- Encloses a small gearmotor behind an upright 6 mm plate, against touch and splashes from the side.
- Datum: motor axis on the plate's rear face.
- The motor is 60 mm square and reaches 72 mm back. Its cable comes from below, and it needs air.
- The plate has two 4.5 mm holes, 37 mm to either side of the axis and 17 mm above it. Screws can be driven only from the front.
- Screw heads on the plate begin 55 mm below the axis.
- Nothing may stand more than 94 mm behind the plate.
- No load but handling; the kitchen is washed daily.
- 150 wanted each year.

Four bends make a box with open top and bottom from one strip of 1.5 mm stainless sheet. Warm air rises through it and the cable enters from below, so neither needs a hole.

The back stands 82 mm from the plate, which leaves 8.5 mm behind the motor and 12 mm inside the limit. The strip is 100 mm high, from 36 mm below the axis to 64 mm above. That covers the motor and stays clear of the lower screw heads.

Both ends turn in as flanges against the plate and stop 1 mm from the motor's sides. With the motor there, no spanner reaches behind them. So each flange carries a self-clinching M4 nut, and the screws go in from the front. The left side stands 66 mm from the axis and the right side 50 mm.

The nuts' holes are centred 38 mm from the axis, which is 7 mm from the flanges' free edges. An M4 clinch nut needs about that much, or the edge bulges and the nut holds less well. At the plate's 37 mm it would have only 6 mm, and the motor keeps the flanges from reaching further in. So the plate's designer is asked to move the plate's two holes out by 1 mm, to 38 mm from the axis. The cover doesn't fit without that, as a 4.5 mm hole gives an M4 screw only 0.25 mm to each side.

CAD program (CadQuery, mm):

```python
"""Unwinder cover, in the machine's coordinates: the motor's axis meets the plate's rear face at (700, 386, 932); y points backward and z up."""

import cadquery as cq

SKIN = 1.5
CLINCH = {4: 5.4, 5: 6.4}  # holes of self-clinching nuts
STAND_Y = 380
STAND_T = 6
UNWINDER = (700, 932)
UNWINDER_COVER_SCREWS = [(UNWINDER[0] + d, 949) for d in (-38, 38)]

back, (x, _) = STAND_Y + STAND_T, UNWINDER

# the bent sheet: a rounded tube, open along its front between the two flanges
cover = (
    cq.Workplane("XY", origin=(x - 66, back, 896))
    .box(116, 82, 100, centered=False)
    .edges("|Z")
    .fillet(2 * SKIN)
    .faces("|Z")
    .shell(-SKIN)
)
opening = cq.Workplane("XY", origin=(x - 31, back, 896)).box(62, SKIN, 100, centered=False)
screws = (
    cq.Workplane("XZ", origin=(0, back, 0))
    .pushPoints(UNWINDER_COVER_SCREWS)
    .circle(CLINCH[4] / 2)
    .extrude(-3)
)

result = cover.cut(opening).cut(screws)
```
